Please design the large gear that drives the hollow reducer in a robot's base. Take the reducer's input face as z = 0, up positive. That face is 96 mm across, with a 70 mm pilot standing 2.5 mm high and six M5 threads on 84 mm. The motor's pinion has 26 teeth of module 1.5, runs 91.5 mm off the axis and covers z = −1 to 16. A 65 x 85 x 10 mm ball bearing sits from z = 18 to 28 and steadies the gear's upper end. A fixed 56 mm cable tube passes through the middle. The surrounding room is 160 mm across up to z = 17. Peak torque is 40 Nm at up to 915 rpm, reversing, in grease. Play at the teeth shows at the torch, so keep it small. Yearly need: 1,500.

A centre distance of 91.5 mm with a 26-tooth pinion of module 1.5 fixes 96 teeth, 147 mm over the tips. The force at the teeth is 40 / 0.072 = 560 N, light for a face of 14 mm; the pinion overlaps it at both ends.

The gear reverses all day, so it is 42CrMo4, turned from quenched and tempered hollow bar, hobbed and then hardened. Each tooth is thinned by only 0.08 mm.

A recess, 70 mm across and 3 mm deep, centres it on the reducer. Recess and bearing seat are ground, so the teeth run true to both. The 58 mm bore clears the fixed tube by 1 mm all round.

The six screw heads sit in 6 mm deep counterbores, below the gear's upper face. A short 70 mm shoulder sets the bearing's height at 18 mm.

The part in CadQuery (millimetres):

```python
"""Centre gear."""

import math
import cadquery as cq

J1_MODULE = 1.5
J1_WHEEL = 96
J1_PILOT = 70  # of the centre gear on its reducer
BACKLASH = 0.08
SEAT = {65: 65.01}
EDGE = 0.5  # lead-in chamfer at each end

TEETH_END = 14
TIP_D = J1_MODULE * (J1_WHEEL + 2)


def gear_outline(sketch, module, teeth):
    """Involute teeth of 20 degrees, the first one on +x."""
    pitch, angle = module * teeth / 2, math.radians(20)
    base, root, tip = pitch * math.cos(angle), pitch - 1.25 * module, pitch + module

    def flank(r, k, side):
        roll = math.acos(base / r)
        a = 2 * math.pi * k / teeth + side * ((math.pi * module / 2 - BACKLASH) / (2 * pitch) + math.tan(angle) - angle - math.tan(roll) + roll)
        return (r * math.cos(a), r * math.sin(a))

    sketch = sketch.moveTo(*flank(root, 0, -1))
    for k in range(teeth):
        if k > 0:
            sketch = sketch.lineTo(*flank(root, k, -1))
        sketch = (
            sketch.threePointArc(flank(pitch, k, -1), flank(tip, k, -1))
            .lineTo(*flank(tip, k, 1))
            .threePointArc(flank(pitch, k, 1), flank(root, k, 1))
        )
    return sketch.close()


# (diameter, z) points of the turned piece
outer = [
    (TIP_D - 2 * EDGE, 0), (TIP_D, EDGE), (TIP_D, TEETH_END),
    (70, TEETH_END), (70, 18),
    (SEAT[65], 18), (SEAT[65], 28 - EDGE), (SEAT[65] - 2 * EDGE, 28),
]
inner = [
    (J1_PILOT + 2 * EDGE, 0), (J1_PILOT, EDGE), (J1_PILOT, 3),
    (58, 3), (58, 28 - EDGE), (58 + 2 * EDGE, 28),
]
blank = (
    cq.Workplane("XZ")
    .polyline([(d / 2, z) for d, z in outer + inner[::-1]])
    .close()
    .revolve(360, (0, 0, 0), (0, 1, 0))
)

gaps = gear_outline(cq.Workplane("XY").circle(TIP_D / 2 + 1), J1_MODULE, J1_WHEEL).extrude(TEETH_END)

# screws, with their heads sunk to z = 8
result = (
    blank.cut(gaps)
    .copyWorkplane(cq.Workplane("XY", origin=(0, 0, TEETH_END)))
    .polarArray(84 / 2, 0, 360, 6)
    .cboreHole(5.5, 10, 6, TEETH_END)
)
```
